- In a two-axis camera gimbal under a quadcopter, this carries the pitch motor on the turning face of the roll motor.
- Datum: middle of the roll motor's face; x right, z forward along the roll axis.
- Roll motor's face: four M2 threads on an 8 mm square.
- Pitch motor: 25 mm across, axis along x at z = 33. Its base, with the same four threads, faces right at x = 34.5; the motor reaches inward to x = 19.5.
- Left of x = 19.5 the camera turns about the pitch axis: keep 28 mm clear of that axis, screw heads included.
- Load: pitch motor, cradle and camera, 0.11 kg, centred near x = 0 and z = 33; 2.3 N in the hardest climb.
- Cameras differ a little, so the balance must be adjustable along x by at least 1 mm each way.
- 10,000 a year, outdoors.

Two faces at right angles suggest a bent strip. I use 2 mm 5052 aluminium, which bends well at an inside radius of one thickness, and make it in a progressive die.

The strip is 16 mm wide and stands on edge to gravity, its stiff way. What remains is twist, worst just before the pitch motor: 2.3 N at 35.5 mm gives 82 N mm, or about 4 MPa in a 16 x 2 mm section.

It turns the corner in two bends of 45° with a slanted piece between them, which is a shorter way round than a square corner. The first bend starts at x = 24, outside the camera's sweep. Behind the camera the arm and its screw heads stand only 3.6 mm high, which leaves 29.4 mm to the pitch axis.

On the roll motor the screws pass through slots, 2.3 x 5.3 mm, so the whole arm slides 1.5 mm each way for balance. The far end widens to 25 mm to back the pitch motor's base.

The model, in FreeCAD:

```python
"""Roll arm. Origin on the roll motor's bell; x runs to the pitch motor, z forward."""

import math
import FreeCAD as App
import Part
from FreeCAD import Vector

M2_CLEAR = 2.3
POST_Y = -39
PITCH_Y = 12
POST_FOOT = 3
GIMBAL_MOTOR_H = 15
GIMBAL_HOLES = [(x, y) for x in (-4, 4) for y in (-4, 4)]
ROLL_FACE = POST_Y + POST_FOOT + GIMBAL_MOTOR_H
PITCH_FACE = 19.5  # far enough out for the pitch motor to balance the 75 g camera in roll
ARM_T, ARM_HALF, ARM_KNEE = 2, 8, 24
ARM_TRIM = 1.5  # slots let the arm slide this far each way, to balance other cameras
ARM_SLANT = (PITCH_FACE + GIMBAL_MOTOR_H - ARM_T - ARM_KNEE) * math.sqrt(2)
ARM_EYE = PITCH_Y - ROLL_FACE - 2 * ARM_T - ARM_SLANT / math.sqrt(2)
ARM_BAR = [(ARM_KNEE, ARM_HALF), (12, ARM_HALF, 3), (5, 10, 6), (-5, 10, 6), (-12, 6, 3), (-19, 6, 2), (-19, -6, 2), (-12, -6, 3), (-5, -10, 6), (5, -10, 6), (12, -ARM_HALF, 3), (ARM_KNEE, -ARM_HALF)]
ARM_END = [(0, -ARM_HALF), (5, -ARM_HALF, 5), (ARM_EYE - 6, -12.5, 12), (ARM_EYE + 12.5, -12.5, 12.4), (ARM_EYE + 12.5, 12.5, 12.4), (ARM_EYE - 6, 12.5, 12), (5, ARM_HALF, 5), (0, ARM_HALF)]
MOTOR_FACE_HOLES = [(x, y, M2_CLEAR) for x, y in GIMBAL_HOLES] + [(0, 0, 3)]


def outline(corners):
    """A closed wire through corners (x, y) or (x, y, radius)."""
    edges, ends = [], []
    for before, corner, after in zip([corners[-1], *corners], corners, [*corners[1:], corners[0]]):
        p = Vector(corner[0], corner[1], 0)
        a, b = ((Vector(q[0], q[1], 0) - p).normalize() for q in (before, after))
        r, half = corner[2] if len(corner) > 2 else 0, a.getAngle(b) / 2
        middle = p + (a + b).normalize() * (r / math.sin(half) - r) if r else None
        ends.append((p + a * (r / math.tan(half)), middle, p + b * (r / math.tan(half))))
    for (start, middle, end), following in zip(ends, [*ends[1:], ends[0]]):
        if middle is not None:
            edges.append(Part.Arc(start, middle, end).toShape())
        edges.append(Part.LineSegment(end, following[0]).toShape())
    return Part.Wire(edges)


def oblong(x0, x1, y0, y1, *radius):
    return [(x0, y0, *radius), (x1, y0, *radius), (x1, y1, *radius), (x0, y1, *radius)]


def bent(placement, width, thickness, angle):
    """A bend, one thickness in radius, that starts along the placement's y and folds up; and the placement of what follows it."""
    centre, axis = Vector(0, 0, 2 * thickness), Vector(0, -1, 0)
    points = [Vector(0, y, z) for y, z in oblong(-width / 2, width / 2, 0, thickness)]
    start = Part.Face(Part.makePolygon(points + points[:1]))
    turn = App.Placement(Vector(0, 0, 0), App.Rotation(axis, angle), centre)
    return start.revolve(centre, axis, angle).transformed(placement.toMatrix()), placement * turn


def flat(corners, thickness, holes=(), windows=(), placement=App.Placement()):
    """A plate with round holes (x, y, d) and windows."""
    up = Vector(0, 0, thickness)
    plate = Part.Face(outline(corners)).extrude(up)
    cuts = [Part.makeCylinder(d / 2, thickness, Vector(x, y, 0)) for x, y, d in holes]
    cuts += [Part.Face(outline(window)).extrude(up) for window in windows]
    if cuts:
        plate = plate.cut(cuts)
    return plate.Solids[0].transformed(placement.toMatrix())


def trim_slots():
    r = M2_CLEAR / 2
    return [oblong(x - ARM_TRIM - r, x + ARM_TRIM + r, y - r, y + r, r - 0.05) for x, y in GIMBAL_HOLES]


first, slant = bent(App.Placement(Vector(ARM_KNEE, 0, 0), App.Rotation()), 2 * ARM_HALF, ARM_T, 45)
second, end = bent(slant * App.Placement(Vector(ARM_SLANT, 0, 0), App.Rotation()), 2 * ARM_HALF, ARM_T, 45)
arm = flat(ARM_BAR, ARM_T, MOTOR_FACE_HOLES[-1:], trim_slots())
arm = arm.fuse([
    first,
    flat(oblong(0, ARM_SLANT, -ARM_HALF, ARM_HALF), ARM_T, placement=slant),
    second,
    flat(ARM_END, ARM_T, [(ARM_EYE + x, y, d) for x, y, d in MOTOR_FACE_HOLES], placement=end),
])

result = arm.removeSplitter()
Part.show(result)
```
